Inside a robot's torso, a shelf is needed between two upright side plates, whose inner faces stand at x = ±77. Datum: on the shelf's underside, midway between the side plates and 112 mm ahead of their rear edges; y back. The side plates have 4.5 mm holes at y = −36 and 54, 4 mm up, and end at y = 112.

On top, on 8 mm spacers, sits a power board, 148 × 100, centred at y = −5, on M3 screws at x = 0 and ±60, y = −45 and 35, and x = ±68, y = −5. Behind it go a contactor (44 × 40 at −38, 68), an inertial unit (24 × 22 at 45, 62), a resistor (50 × 26 at 38, 96) and a receiver (30 × 20 at −36, 100). Each has an M3 ear 5 mm beyond both ends.

Below, two battery sockets hang at x = ±41.5, each on two M3 screws 8 mm to either side of that, at y = −46. Their leads rise to the board at y = −17. The legs' leads drop from it at x = ±7 and ±21, y = 23, and the waist's at x = ±5, y = 4. Each 3.3 kg battery is secured to the rear edge by an M4 at x = ±41.5; allow 100 N. A door needs M3 at x = ±66. We make 50 a year.

This is a flat plate with threads in its faces and edges, under light load. I mill it from 6061-T6, which is strong enough and costs less than a harder alloy.

It is 154 mm wide, so it fits between the side plates and braces them, and 170 deep, so its rear edge is flush with theirs. The thickness of 8 mm comes from the edge threads: an M4 leaves 2 mm above and below. Four M4 in the sides, 9 deep, hold the shelf. Four more threads in the rear edge take the batteries' screws and the door's.

A window of 108 × 62 under the board lets the battery leads rise straight to it, and those of the legs and the waist drop from it. The strip of 24 mm left in front carries the sockets' screws.

Board and units screw into through threads from above, so the whole deck can be fitted out on the bench and slid in from behind.

The part in CadQuery (millimetres):

```python
"""Mid deck. Over the packs: carries the power board and the units behind it"""

import cadquery as cq


def both(*spots):
    """The spots and their mirror images in the first coordinate."""
    return [(way * u, v) for u, v in spots for way in (1, -1)]


PITCH = {3: 0.5, 4: 0.7}
M3_CLEAR = 3.4

SIDE_X, SIDE_T, SIDE_Y = 85, 8, (-62, 112)
DECK_T = 8
MID_DECK_Y = (-36, 54)
PACK_X = 41.5
SOCKET_SCREWS = both((8, -46))
POWER_BOARD_Y = -5
POWER_SCREWS = [(x, y) for x in (-60, 0, 60) for y in (-40, 40)] + both((68, 0))
DECK_UNITS = {
    "Contactor": ((44, 40, 52), (-38, 68)),
    "Inertial unit": ((24, 22, 10), (45, 62)),
    "Brake resistor": ((50, 26, 16), (38, 96)),
    "Stop receiver": ((30, 20, 12), (-36, 100)),
}
DOOR_MOUNT_X = 66


def holes(body, plane, spots, d):
    """Round holes through the body from a plane inward, against its normal."""
    return body.copyWorkplane(cq.Workplane(plane)).pushPoints(spots).hole(d)


def tapped(body, plane, spots, size, depth):
    """Blind threads, drilled three pitches deeper."""
    drill = round(size - PITCH[size], 1)
    return (
        body.copyWorkplane(cq.Workplane(plane))
        .pushPoints(spots)
        .cboreHole(drill, size, depth, depth + 3 * PITCH[size])
    )


def oblong(u, v):
    """A deck-thick block between two values on each axis."""
    return (
        cq.Workplane("XY")
        .box(u[1] - u[0], v[1] - v[0], DECK_T, centered=False)
        .translate((u[0], v[0], 0))
    )


def ear_screws(at, size):
    return [(at[0] + way * (size / 2 + 5), at[1]) for way in (1, -1)]


half = SIDE_X - SIDE_T
top = cq.Plane(origin=(0, 0, DECK_T), xDir=(1, 0, 0), normal=(0, 0, 1))
back = cq.Plane(origin=(0, SIDE_Y[1], DECK_T / 2), xDir=(1, 0, 0), normal=(0, 1, 0))

deck = oblong((-half, half), (SIDE_Y[0] + 4, SIDE_Y[1]))
deck = deck.cut(oblong((-54, 54), (-34, 28)).edges("|Z").fillet(9))

unit_screws = [spot for size, at in DECK_UNITS.values() for spot in ear_screws(at, size[0])]
deck = holes(deck, top, [(x, y + POWER_BOARD_Y) for x, y in POWER_SCREWS] + unit_screws, 3)
deck = holes(deck, top, both(*((PACK_X + x, y) for x, y in SOCKET_SCREWS)), M3_CLEAR)

for way in (1, -1):
    side = cq.Plane(origin=(way * half, 0, DECK_T / 2), xDir=(0, 1, 0), normal=(way, 0, 0))
    deck = tapped(deck, side, [(y, 0) for y in MID_DECK_Y], 4, 9)
deck = tapped(deck, back, both((PACK_X, 0)), 4, 9)
deck = tapped(deck, back, both((DOOR_MOUNT_X, 0)), 3, 7)

result = deck
```
